- Supports the left half of a mower's front grille and ties the guard frame above the engine to the hull.
- Coordinates: x to the right of centre, y forward, z up from the ground.
- Upper end: welded to a pad facing forward at (−175, 914, 792).
- Lower end: welded to a foot plate whose top is at (−100, 940, 276).
- The grille slopes down and forward at 58 degrees. Its two M6 screws cross the post's middle at (−148, 1051, 727) and (−127, 1084, 676), square to the grille.
- Below, the raised cutter hood's rear top edge comes to y 1,145, z 484.
- Branches: allow a 500 N rearward push at the foremost point.
- Outdoors, with engine vibration. 150 a year.

Four straight runs join the two ends and pass along the grille. Cutting and welding them would take three mitres, so I bend one length of 33.7 x 2.6 mm S235 pipe, with a single radius of 70 mm for all three bends.

From the pad the pipe runs forward, then down behind the grille, then back above the raised hood, and finally upright to the foot. The grille's run keeps about 134 mm of straight pipe between bends, so both 6.6 mm holes lie in round, unbent tube. They are drilled square to the grille after bending.

For the branch load I ignore the upper weld and treat the post as fixed at its foot: 500 N × 334 mm = 167 N m. The pipe's 1,835 mm³ gives 91 MPa.

The part in FreeCAD (millimetres):

```python
"""Left nose post."""

import math
import FreeCAD as App
import Part
from FreeCAD import Vector

LEFT = -1
CLEAR = {3: 3.4, 4: 4.5, 5: 5.5, 6: 6.6, 8: 9, 10: 11, 12: 13.5, 16: 17.5}  # clearance holes, ISO 273
SKIN = 2  # covers and boxes
FLOOR_Z = 230
HULL_REAR = -10
HULL_FRONT = 960
BAR = 40
DECK_Z = FLOOR_Z + BAR
BARS = (HULL_REAR + BAR / 2, 285, HULL_FRONT - BAR / 2)  # y of the crossbars
BEAM_FRONT = 437
PIPE = 33.7
PIPE_WALL = 2.6
PIPE_BEND = 70
RAIL = [(405, BEAM_FRONT + 12, 732), (405, 685, 765), (486, 717, 764), (282, 893, 792)]  # foot, elbow, tip, corner of the crown
POST_PAD = (56, 34, 4)
POST_Y = RAIL[3][1] + PIPE / 2 + POST_PAD[2]
POST_FOOT = (320, 60, 6)
POST = [(175, POST_Y, RAIL[3][2]), (175, 1010, RAIL[3][2]), (100, 1125, 610), (100, BARS[2], 400), (100, BARS[2], DECK_Z + POST_FOOT[2])]
NOSE_BOLTS = (0.36, 0.64)


def mirrored(point, side=LEFT):
    return Vector(side * point[0], point[1], point[2])


def rounded_path(points, r):
    """Straights through the points, with an arc of the given radius at each corner."""
    edges = []
    start = points[0]
    for before, p, after in zip(points, points[1:], points[2:]):
        u, v = (before - p).normalize(), (after - p).normalize()
        half = u.getAngle(v) / 2
        arc_start = p + u * (r / math.tan(half))
        arc_middle = p + (u + v).normalize() * (r / math.sin(half) - r)
        arc_end = p + v * (r / math.tan(half))
        if (arc_start - start).Length > 1e-6:
            edges.append(Part.makeLine(start, arc_start))
        edges.append(Part.Arc(arc_start, arc_middle, arc_end).toShape())
        start = arc_end
    if (points[-1] - start).Length > 1e-6:
        edges.append(Part.makeLine(start, points[-1]))
    return Part.Wire(edges)


def holes(d, places, direction, reach=6):
    """Holes along the direction at each place, reach to each side of it."""
    return [Part.makeCylinder(d / 2, 2 * reach, place - direction * reach, direction) for place in places]


def bent_tube(points, d, wall, r):
    """A tube bent through the points, with one radius at every corner."""
    path = rounded_path(points, r)
    outer, inner = [
        path.makePipeShell([Part.Wire([Part.makeCircle(radius, points[0], points[1] - points[0])])], True, False)
        for radius in (d / 2, d / 2 - wall)
    ]
    return outer.cut(inner)


GRILLE_DOWN = Vector(0, POST[2][1] - POST[1][1], POST[2][2] - POST[1][2]).normalize()
GRILLE_OUT = Vector(1, 0, 0).cross(GRILLE_DOWN)


def on_post(side, share, out=PIPE / 2 + SKIN):
    """A point over the sloping part of a post, on the outside of the grille."""
    return mirrored(POST[1], side) * (1 - share) + mirrored(POST[2], side) * share + GRILLE_OUT * out


side = LEFT

post = bent_tube([mirrored(p, side) for p in POST], PIPE, PIPE_WALL, PIPE_BEND)
post = post.cut(holes(CLEAR[6], [on_post(side, share, 0) for share in NOSE_BOLTS], GRILLE_OUT, PIPE))

result = post
Part.show(result)
```
